- Clamps a carbon propeller to its motor and spreads the pressure of the screw heads.
- Datum: the propeller's axis and the top face of its hub.
- Hub: flat top of 40 × 32 mm, 7 mm thick, with a 10.05 mm bore. The motor's boss fills the lower 4 mm of that bore.
- Four M3 screws on a 23 mm circle, heads 5.5 mm across, pass through cap and hub into the motor.
- Turns at up to 4,000 rpm. The whole rotor is balanced to 10 g mm, so the cap must sit centrally.
- Carries 80 N of thrust and 3 N m of torque through the clamped joint.
- Thirty a year; exposed to weather and dust.

Four bare screw heads would press on about 65 mm² of carbon. A 31 mm disc presses on about 640 mm², a tenth of the pressure, and still fits the hub's 32 mm width. It is 2.5 mm thick.

Centring matters at 4,000 rpm. A 9.9 mm pilot enters the 10.05 mm bore, so the cap can sit at most 0.075 mm off centre. At 5 g that is about 0.4 g mm of the rotor's 10. The pilot is 2 mm long, and the motor's boss leaves 3 mm, so the cap always seats on the hub and never on the boss.

Disc and pilot share one axis, so the cap is turned from 6061-T6 bar and the four 3.4 mm holes are drilled afterwards. A 5 mm hole runs through the middle.

The part in OpenSCAD (millimetres):

```openscad
// Propeller cap.

$fn = 96;

CLEAR_M3 = 3.4;
LEAD_IN = 0.5;
PROP_PCD = 23;
CAP_D = 31;
CAP_T = 2.5;
CAP_PILOT = 9.9;
CAP_PILOT_H = 2;
CAP_BORE = 5;
eps = 0.01;

module cap_body() {
    r = CAP_D / 2;
    pilot = CAP_PILOT / 2;
    bore = CAP_BORE / 2;
    rotate_extrude()
        polygon([
            [bore, -CAP_PILOT_H],
            [pilot - LEAD_IN, -CAP_PILOT_H],
            [pilot, LEAD_IN - CAP_PILOT_H],
            [pilot, 0],
            [r, 0],
            [r, CAP_T],
            [bore, CAP_T]
        ]);
}

module prop_holes() {
    for (k = [0:3])
        rotate([0, 0, 45 + 90 * k])
            translate([PROP_PCD / 2, 0, -eps])
                cylinder(d = CLEAR_M3, h = CAP_T + 2 * eps);
}

difference() {
    cap_body();
    prop_holes();
}
```
